The block joins a drone's folding landing leg to its hub and holds the crank that moves it. Origin: the leg's pivot, X outward, Y towards the servo, Z up.

- Above: hub plate at Z 46.1; four M3 screws from above at X −2.5 and 25.5, Y ±10.
- Sides: cheek plates at Y ±20. At Z 40.1, M3 screws at X 4.5 and 18.5, 3 mm dowels at X −2.5 and 25.5, 6 mm deep.
- Crank: axis at X 20.5, Z 18. Journal 9.95 mm, Y 4 to 14. Its arm, 10 wide and Y ±4, reaches 15 mm from the axis. With the leg down it points 111° below X and must be stopped there; it swings 170° up and outward.
- Servo: fills Y above 14.5 from Z 8 to 28.

In a landing the link pushes the crank with 1,240 N at Y −6, and the crank leans on its stop with 280 N, 5 mm from the axis. Keep it light. 2,000 a year.

One piece should hold both the crank's bearing and its stop, so that their distance doesn't depend on assembly. I mill it from aluminium, which also takes the threads.

The body is a slab of 38 × 40 × 12 mm. Its underside at Z 34.1 clears the crank's sweep, which tops out just below 32. Under it hangs an eye with a 10 mm bore, 9 mm long, for the greased journal. It ends at Y 14, short of the servo. The link pushes beside the eye, so the eye's inner edge carries 1,240 × 20/9 = 2,800 N; there it backs straight onto the slab.

The stop is a nose of 3 mm radius on a rib 6 mm wide and 34 long. The crank's 280 N bends the rib's root with about 23 MPa.

A pocket of 33 × 14 mm, 9.5 deep, opens to the top between the screws and takes out weight where no thread needs metal. Reamed dowel holes on both sides bring the cheeks' pivot holes in line. Threads, reamed holes and the bearing bore are masked from the anodising.

CAD program (FreeCAD, mm):

```python
"""Retract block. Joins the two cheeks to the hub. The crank runs in its eye and stops on its nose just past centre, so a landing loads neither the servo's gears nor its shaft"""

import math
import FreeCAD as App
import Part
from FreeCAD import Vector

ARM_Z = 317
PLATE_T = 2
M3_DRILL = 2.5
M3_DEPTH = 7
M3_HOLE = 9.5
PIVOT_DROP = 13
HINGE_LOW = -6
POCKET_CORNER = 3.5
PIVOT_Z = ARM_Z - PIVOT_DROP
FLOOR_Z = PIVOT_Z + HINGE_LOW
BELLY_Z = FLOOR_Z - PLATE_T
LEAD_IN = 0.4
SPLAY = 34
LEG_L = 287
CAP_D = 24
LEG_Z = CAP_D / 2 + LEG_L * math.cos(math.radians(SPLAY))
CRANK_X = 20.5
CRANK_Z = 18
CRANK_R = 10
CRANK_W = 10
CRANK_DOWN = -111
RETRACT_W, BLOCK_IN, BLOCK_OUT, BLOCK_H, NOSE_R = 40, -7.5, 30.5, 12, 3
BLOCK_TOP = BELLY_Z - LEG_Z
POCKET_W, POCKET_WALL = 14, 2.5  # the block is hollow between its screws, under the bottom plate
BLOCK_SCREWS = [(x, y) for x in (-2.5, 25.5) for y in (-10, 10)]
CHEEK_SCREWS = [(x, BLOCK_TOP - BLOCK_H / 2) for x in (4.5, 18.5)]
CHEEK_DOWELS = [(x, BLOCK_TOP - BLOCK_H / 2) for x in (-2.5, 25.5)]  # they set the two pivot holes in line
CHEEK_DOWEL_D = 3
CHEEK_DOWEL_L = 8
CRANK_Y, EYE_Y, EYE_R, NOSE_CORNER = 14, 5, 7, 4.5  # the crank's end toward the servo; the block's eye, in which it runs
CRANK = Vector(CRANK_X, 0, CRANK_Z)
ON_CRANK = lambda ahead, aside: CRANK + App.Rotation(Vector(0, -1, 0), CRANK_DOWN).multVec(Vector(ahead, 0, aside))
NOSE = ON_CRANK(CRANK_R / 2, -CRANK_W / 2 - NOSE_R)


def tapped(at, way, d=3, depth=M3_DEPTH, drill=M3_DRILL, hole=M3_HOLE):
    """The room of a blind tapped hole: thread, tap drill and its point."""
    thread = Part.makeCylinder(d / 2, depth, at, way)
    bore = Part.makeCylinder(drill / 2, hole, at, way)
    point = Part.makeCone(drill / 2, 0, 0.3 * drill, at + way * hole, way)
    return thread.multiFuse([bore, point])


def reamed(at, way, d, depth):
    """The room of a blind reamed hole, with its drill's end under it."""
    r = d / 2
    lead = Part.makeCone(r + LEAD_IN, r, LEAD_IN, at, way)
    bore = Part.makeCylinder(r, depth, at, way)
    drill = Part.makeCylinder(r - 0.1, depth + 0.6, at, way)
    point = Part.makeCone(r - 0.1, 0, 0.6 * (r - 0.1), at + way * (depth + 0.6), way)
    return bore.multiFuse([lead, drill, point])


def arc(start, middle, end):
    return Part.Arc(start, middle, end).toShape()


def block_profile(nose=True, eye=True):
    """A slab; under it hang the nose and the eye."""
    under = BLOCK_TOP - BLOCK_H
    slab = [
        Vector(BLOCK_IN, 0, under),
        Vector(BLOCK_IN, 0, BLOCK_TOP),
        Vector(BLOCK_OUT, 0, BLOCK_TOP),
        Vector(BLOCK_OUT, 0, under),
    ]
    if not nose:
        return Part.Face(Part.makePolygon(slab + slab[:1]))
    nose_left = NOSE - Vector(NOSE_R, 0, 0)
    nose_low = NOSE - Vector(0, 0, NOSE_R)
    if eye:
        # a small fillet rounds the corner between nose and eye
        r = 1
        gap = (NOSE - CRANK).Length
        toward = (NOSE - CRANK) * (1 / gap)
        along = (gap**2 + (EYE_R + r) ** 2 - (NOSE_R + r) ** 2) / (2 * gap)
        down = math.sqrt((EYE_R + r) ** 2 - along**2)
        centre = CRANK + toward * along + Vector(-toward.z, 0, toward.x) * down
        on_eye = centre + (CRANK - centre) * (r / (EYE_R + r))
        on_nose = centre + (NOSE - centre) * (r / (NOSE_R + r))
        bisector = on_eye + on_nose - centre * 2
        middle = centre + bisector * (r / bisector.Length)
        eye_right = CRANK + Vector(EYE_R, 0, 0)
        slab += [Vector(eye_right.x, 0, under), eye_right]
        hanging = [
            arc(eye_right, CRANK - Vector(0, 0, EYE_R), on_eye),
            arc(on_eye, middle, on_nose),
            arc(on_nose, nose_low, nose_left),
        ]
    else:
        nose_right = NOSE + Vector(NOSE_R, 0, 0)
        centre = Vector(nose_right.x + NOSE_CORNER, 0, under - NOSE_CORNER)
        corner_top = centre + Vector(0, 0, NOSE_CORNER)
        corner_side = centre - Vector(NOSE_CORNER, 0, 0)
        middle = centre + Vector(-1, 0, 1) * (NOSE_CORNER / math.sqrt(2))
        slab += [corner_top]
        hanging = [
            arc(corner_top, middle, corner_side),
            Part.LineSegment(corner_side, nose_right).toShape(),
            arc(nose_right, nose_low, nose_left),
        ]
    outline = Part.makePolygon([nose_left, Vector(nose_left.x, 0, under)] + slab)
    return Part.Face(Part.Wire(outline.Edges + hanging))


def block_pocket():
    length, depth = BLOCK_OUT - BLOCK_IN - 2 * POCKET_WALL, BLOCK_H - POCKET_WALL
    box = Part.makeBox(length, POCKET_W, depth, Vector(BLOCK_IN + POCKET_WALL, -POCKET_W / 2, BLOCK_TOP - depth))
    return box.makeFillet(POCKET_CORNER, [e for e in box.Edges if e.BoundBox.ZLength > depth / 2])


half, pocket = RETRACT_W / 2, block_pocket()
lengths = [(block_profile(eye=False), -half, EYE_Y), (block_profile(), EYE_Y, CRANK_Y), (block_profile(False, False), CRANK_Y, half)]
parts = [section.extrude(Vector(0, end - start, 0)).translated(Vector(0, start, 0)) for section, start, end in lengths]
block = parts[0].multiFuse(parts[1:]).removeSplitter()
block = block.cut(pocket)

eye_at, eye_way = Vector(CRANK_X, EYE_Y, CRANK_Z), Vector(0, 1, 0)
eye_hole = Part.makeCylinder(CRANK_W / 2, half, eye_at, eye_way)
eye_lead = Part.makeCone(CRANK_W / 2 + LEAD_IN, CRANK_W / 2, LEAD_IN, eye_at, eye_way)
block = block.cut(eye_hole.fuse(eye_lead))

holes = [tapped(Vector(x, y, BLOCK_TOP), Vector(0, 0, -1)) for x, y in BLOCK_SCREWS]
holes += [tapped(Vector(x, s * half, z), Vector(0, -s, 0)) for x, z in CHEEK_SCREWS for s in (-1, 1)]
holes += [reamed(Vector(x, s * half, z), Vector(0, -s, 0), CHEEK_DOWEL_D, CHEEK_DOWEL_L - PLATE_T) for x, z in CHEEK_DOWELS for s in (-1, 1)]
for hole in holes:
    block = block.cut(hole)

result = block.removeSplitter()
Part.show(result)
```
